One knob closes two lids at once: a dry sealing plate and, above it, a loose outer cover. Design the spacer that the knob's M6 stud passes through.

Heights are from the face of the fixed M6 nut, whose flange is 13 mm across.
- The plate must stop at 10.5 to 14.5 mm, however hard the knob is turned, because a soft gasket lies under it. Its hole is 10 mm.
- The cover lies at 21 to 23.5 mm, also with a 10 mm hole. It rests on a foam washer, 16 x 9 x 3 mm, that should be squeezed to 2.
- The knob's face is 18 mm across.

The spacer stays with the plate when the cover lifts off. Hand tightening to 1 N m pulls about 830 N. Rain and river water reach it.

The knob's force must end on the nut and not in the gasket, so the pillar is a solid stop, 23.5 mm tall, from the nut to the knob's face. I turn it from 6061-T6 bar with a 7 mm bore for the stud.

It has three diameters. The neck, 9.8 mm, passes the plate's hole and is bonded there. At 14.5 mm it steps out to 16 mm, and this shoulder holds the plate down at its set height. At 19 mm it steps in to 9 mm. That second ledge carries the foam washer, 2 mm under the cover, and the slim top centres the cover as it drops on.

The smallest face is the top, about 17 mm² inside its chamfer. There 830 N gives 49 MPa, far below the alloy's yield.

The model, in build123d:

```python
"""Fore pillar."""

from build123d import *

DECK_WALL = 2.5
WELL_Z = 225
COAMING_H = 8
COAMING_TOP = WELL_Z + COAMING_H
GASKET_GAP = 4
HATCH_PLATE_T = 4
HATCH_PLATE_Z = COAMING_TOP + GASKET_GAP
FORE_KNOB = (472, 128, 250)
PILLAR_D = 16
PILLAR_NECK = 9.8
PILLAR_TOP = 9
PILLAR_BORE = 7
CUSHION_GAP = 2
NUT_FLANGE = {4: (9, 1), 6: (13, 1.5)}  # closed rivet nuts: flange diameter and thickness


def half_section(points):
    """The half section of a turned piece through (diameter, z); a third number is the radius of the arc that ends there, negative if it bends right."""
    with BuildSketch(Plane.XZ) as section:
        with BuildLine():
            for a, b in zip(points, points[1:] + points[:1]):
                if len(b) > 2:
                    RadiusArc((a[0] / 2, a[1]), (b[0] / 2, b[1]), -b[2])
                else:
                    Line((a[0] / 2, a[1]), (b[0] / 2, b[1]))
        make_face()
    return section.sketch


PILLAR_FOOT = WELL_Z + NUT_FLANGE[6][1]


def pillar_outside(seat_z):
    low, high, top = HATCH_PLATE_Z + HATCH_PLATE_T - PILLAR_FOOT, seat_z - DECK_WALL - CUSHION_GAP - PILLAR_FOOT, seat_z - PILLAR_FOOT
    return [(PILLAR_NECK - 0.6, 0), (PILLAR_NECK, 0.3), (PILLAR_NECK, low), (PILLAR_D, low), (PILLAR_D, high), (PILLAR_TOP, high), (PILLAR_TOP, top - 0.3), (PILLAR_TOP - 0.6, top)]


seat_z = FORE_KNOB[2]

with BuildPart() as post:
    revolve(half_section([(PILLAR_BORE, 0), *pillar_outside(seat_z), (PILLAR_BORE, seat_z - PILLAR_FOOT)]), Axis.Z)

result = post.part
```
